This part holds down the 12 kg battery of a small warehouse robot and has to come off quickly when the battery is changed. The battery is 300 mm long, 170 wide and 148 high; from the middle of its underside, x along its length, M6 threads lie at x = ±169, y = ±18, under a 2 mm sheet whose top is level with that underside. Plugs stand out of one end from 41 mm either side of the centre line, the deck is 158 mm above the underside, and a shelf begins at x = -182. Two foam pads, 6 mm thick and centred at x = ±125, go between this part and the battery's top and should be squeezed to 4 mm. A knock on the robot can throw the battery lengthwise with 170 N. Build rate: 400 robots a year, one in each.

The battery must be held from above and at both ends, in 10 mm of free height. One steel strip bent to a hat does both. It is laser cut from 3 mm sheet, bent feet first and zinc plated.

The inside height is 152 mm: the battery's 148 plus the pads at 4. The strip's top is then at 155 mm, 3 mm under the deck. The legs stand 1 mm off the battery's ends, so a knock of 170 N is met after a short movement, and the legs pass it to the feet.

A width of 60 mm passes between the plugs with 11 mm on each side. The feet reach x = ±178, 4 mm short of the shelf, and each has two 6.6 mm holes. With the deck off and the plugs drawn, four screws from above free the battery. The pads lie near the bends, where the strip is stiffest, so the middle of its span need not press on anything.

CAD program (build123d, mm):

```python
"""Battery strap."""

from build123d import *

BATTERY_L = 300
BATTERY_H = 148
STRAP_W = 60
STRAP_FOOT = 24
STRAP_PITCH = 36
PAD_T = 6
PAD_SQUEEZE = 2
STRAP_T = 3
STRAP_R = 3
STRAP_IN = BATTERY_L / 2 + 1
STRAP_SCREW, STRAP_END = STRAP_IN + STRAP_T + 15, STRAP_IN + STRAP_T + STRAP_FOOT
CLEAR = {3: 3.4, 4: 4.5, 5: 5.5, 6: 6.6, 8: 9}  # clearance holes


def bent(points, t, r):
    """The section of a strip of thickness t, bent with inner radius r along this centre line."""
    with BuildSketch() as section:
        with BuildLine():
            FilletPolyline(*points, radius=r + t / 2)
        trace(line_width=t)
    return section.sketch


STRAP_H = BATTERY_H + PAD_T - PAD_SQUEEZE  # inside; it squeezes the foam pads by a third

x, low, high = STRAP_IN + STRAP_T / 2, STRAP_T / 2, STRAP_H + STRAP_T / 2
with BuildPart() as strap:
    with BuildSketch(Plane.XZ):
        add(bent([(-STRAP_END, low), (-x, low), (-x, high), (x, high), (x, low), (STRAP_END, low)], STRAP_T, STRAP_R))
    extrude(amount=STRAP_W / 2, both=True)
    with GridLocations(2 * STRAP_SCREW, STRAP_PITCH, 2, 2):
        Hole(CLEAR[6] / 2)

result = strap.part
```
